- Contrasting decorative frame on the face of a toy's hand set, round its fifteen keys.
- The face is flat, of grey ABS 1.8 mm thick, with an outline of about 108 x 82 mm. Datum: the centre key; x sideways, y towards the signal end.
- Holes of 2.58 mm in the face: (0, 37.8), (±21, 32.2), (±45, 0), (±22.5, -31.5). Behind them there is at least 1.5 mm of free depth.
- The keys lie within 32 mm of the datum and stand 2.4 mm above the face. The frame must not hinder a finger.
- A channel lamp at (32.5, 28.5) has to stay visible.
- A child's fingernails must not lift it.
- 100,000 a year.

Fingers come first, so the frame is only 1.3 mm thick and the keys still stand 1.1 mm above it. Its outer edge leans in at 15° and starts 3.2 mm inside the case's outline, which leaves a fingernail little to catch.

One large window clears the key field, and four smaller ones at the corners let the case's colour through. The lamp shines through one of them. What remains is a set of narrow bars that could lift between fixings, so a peg stands at each of the seven holes and solvent cement holds the bars down between them. The pegs are 2.6 mm, a light press in the holes, and pass through the 1.8 mm face. Their ends are melted into heads 4.4 mm wide and 1 mm high inside, so no screw shows and nothing can be unscrewed.

ABS melts down cleanly for this. The frame is injection moulded flat, with the pegs in the core half.

The model, in build123d:

```python
"""Remote trim."""

import math
from build123d import *

WALL = 1.8
DRAFT = 1
RIB_DRAFT = 0.6
STAKE = 2.6
STAKE_HEAD = (4.4, 1)
PAD = [(0, -39), (22, -39), (37, -34), (54, -19), (54, 22), (46, 33), (31, 39.5), (19, 38.5), (14, 43.5), (0, 43.5)]
PAD_ROUND = 3.5
PAD_FIELD = [(0, -32.4), (12, -32.4), (25, -26), (28, -20), (37, -14), (37, 15), (27, 21), (23, 28), (12, 34), (0, 34.5)]
TRIM_WINDOWS = [[(41, 2.5), (47.2, 2.5), (47.2, 19.8), (41.5, 27.8), (30, 32.8), (25.5, 32), (30, 24.5), (41, 18)], [(41, -2.5), (41, -16.5), (31.5, -23), (27.8, -30.2), (33.5, -28.2), (47.2, -16.2), (47.2, -2.5)]]
TRIM_THICK = 1.3
TRIM_PEGS = [(0, 37.8)] + [(s * x, y) for s in (1, -1) for x, y in ((21, 32.2), (45, 0), (22.5, -31.5))]


def grade(degrees):
    return math.tan(math.radians(degrees))


def whole(half):
    """A symmetric outline from its right half, which runs from the bottom to the top."""
    return half + [(-x, y) for x, y in reversed(half) if x]


def cornered(half):
    """The same for a straight-sided outline: a point on the middle line stays only where it is a corner."""
    points = whole(half)
    return [p for k, p in enumerate(points) if p[0] or p[1] != points[k - 1][1]]


def flipped(outline, hand=-1):
    return [(hand * x, y) for x, y in outline[::hand]]


def shrunk(outline, by):
    """A polygon with each side moved inward."""
    points = [Vector(p) for p in outline]
    inward = [Vector(0, 0, 1).cross(b - a).normalized() for a, b in zip(points, points[1:] + points[:1])]
    return [p + (a + b) * (by / (1 + a.dot(b))) for p, a, b in zip(points, inward[-1:] + inward[:-1], inward)]


def stations(outline, by, count=40):
    """Evenly spaced points on the smooth curve through an outline, moved inward."""
    curve = Edge.make_spline([Vector(p) for p in outline], periodic=True)
    return [curve.position_at(k / count) + Vector(0, 0, 1).cross(curve.tangent_at(k / count)) * by for k in range(count)]


def hoop(points, z):
    return Wire([Edge.make_spline([p + Vector(0, 0, z) for p in points], periodic=True, parameters=list(range(len(points) + 1)))])


def tapered(outline, z0, z1, r=0, inset=0, draft=DRAFT, smooth=False):
    """A prism that has the outline at z0, corners of radius r, and narrows toward z1 by the draft."""
    ends = [(z0, inset), (z1, inset + abs(z1 - z0) * grade(draft))]
    if smooth:
        return Solid.make_loft([hoop(stations(outline[2:] + outline[:2], by), z) for z, by in ends], ruled=True)
    foot, top = ([Vector(p.X, p.Y, z) for p in shrunk(outline, by)] for z, by in ends)
    sides = [(foot[k - 1], foot[k], top[k], top[k - 1]) for k in range(len(outline))]
    prism = Solid(Shell([Face(Wire.make_polygon(corners)) for corners in (foot, top, *sides)])).fix()
    return prism.fillet(r, [e for e in prism.edges() if abs(e.center().Z - (z0 + z1) / 2) < 0.01]) if r else prism


def cone(at, d, z0, z1, draft=RIB_DRAFT):
    """A round pin of diameter d at z0 that narrows toward z1 by the draft."""
    plane, high = Plane((*at, z0), x_dir=(1, 0, 0), z_dir=(0, 0, z1 - z0)), abs(z1 - z0)
    return Solid.make_cone(d / 2, d / 2 - high * grade(draft), high, plane) if draft else Solid.make_cylinder(d / 2, high, plane)


def block(outline, z0, z1, mode=Mode.ADD, **shape):
    add(tapered(outline, z0, z1, **shape), mode=mode)


def posts(places, d, z0, z1, draft=RIB_DRAFT, mode=Mode.ADD):
    add([cone(at, d, z0, z1, draft) for at in places], mode=mode)


def stake_heads(places, z, staked):
    """The heads under Z, or the length of peg that is melted down to them."""
    d, high = STAKE_HEAD if staked else (STAKE - 0.04, STAKE_HEAD[1] * (STAKE_HEAD[0] / STAKE) ** 2)
    posts(places, d, z, z - high)


staked = True

with BuildPart() as trim:
    block(cornered(PAD), 0, TRIM_THICK, r=PAD_ROUND - 1, inset=3.2, draft=15)
    for window in (cornered(PAD_FIELD), *TRIM_WINDOWS, *(flipped(w) for w in TRIM_WINDOWS)):
        block(window, -0.5, TRIM_THICK + 0.5, r=1, draft=-10, mode=Mode.SUBTRACT)
    posts(TRIM_PEGS, STAKE, 0, -WALL)
    stake_heads(TRIM_PEGS, -WALL, staked)

result = trim.part
```
